Splash water must not enter a mower's housing where the battery bay passes through its rear wall. Please design the seal.

Sizes are from the middle of the opening. The housing has a flat collar round it, 117.2 x 79.2 mm outside and 112.2 x 74.2 mm inside, with corners of about 8.6 and 6 mm radius. The bay's body passes through, 111 x 73 mm outside with 5.5 mm corners. The bay's flat flange faces the collar. Four screws pull it onto hard stops that leave a gap of 1.0 mm; the stops begin 58.8 mm to each side of the middle.

Both parts are moulded plastic and may warp a few tenths. The wall is too thin for high sealing forces. The seal stays shut for years, outdoors. 30,000 a year.

Warped plastic and low force call for soft closed-cell EPDM foam rather than solid rubber. I take 1.5 mm sheet: the hard stops squeeze it to 1.0 mm, by a third, so a few tenths of warp still leave it pressed.

It is a flat closed frame without a joint, cut on a steel-rule die, which needs no mould. Inside it measures 111.2 x 73.2 mm, so it slips over the bay's body with 0.1 mm a side and centres itself there during assembly. Outside it ends flush with the collar, at 117.2 x 79.2 mm, just short of the stops. That leaves a band 3 mm wide, of which the collar backs 2.5 mm.

The part in CadQuery (millimetres):

```python
"""Bay gasket."""

import cadquery as cq

WALL = 2.5
BAY_HALF = (40, 34)
GRIP = 13
BAY_FOAM = 1.5


def bay_section(out, z0, z1, wider=0):
    w, h = BAY_HALF[0] + wider + out, BAY_HALF[1] + out
    return (
        cq.Workplane("XY", origin=(0, 0, z0))
        .rect(2 * w, 2 * h)
        .extrude(z1 - z0)
        .edges("|Z")
        .fillet(3 + out)
    )


inner = WALL + 0.1
outer = 5.6
thickness = BAY_FOAM

frame = bay_section(outer, 0, thickness, GRIP).cut(bay_section(inner, 0, thickness, GRIP))

result = frame
```
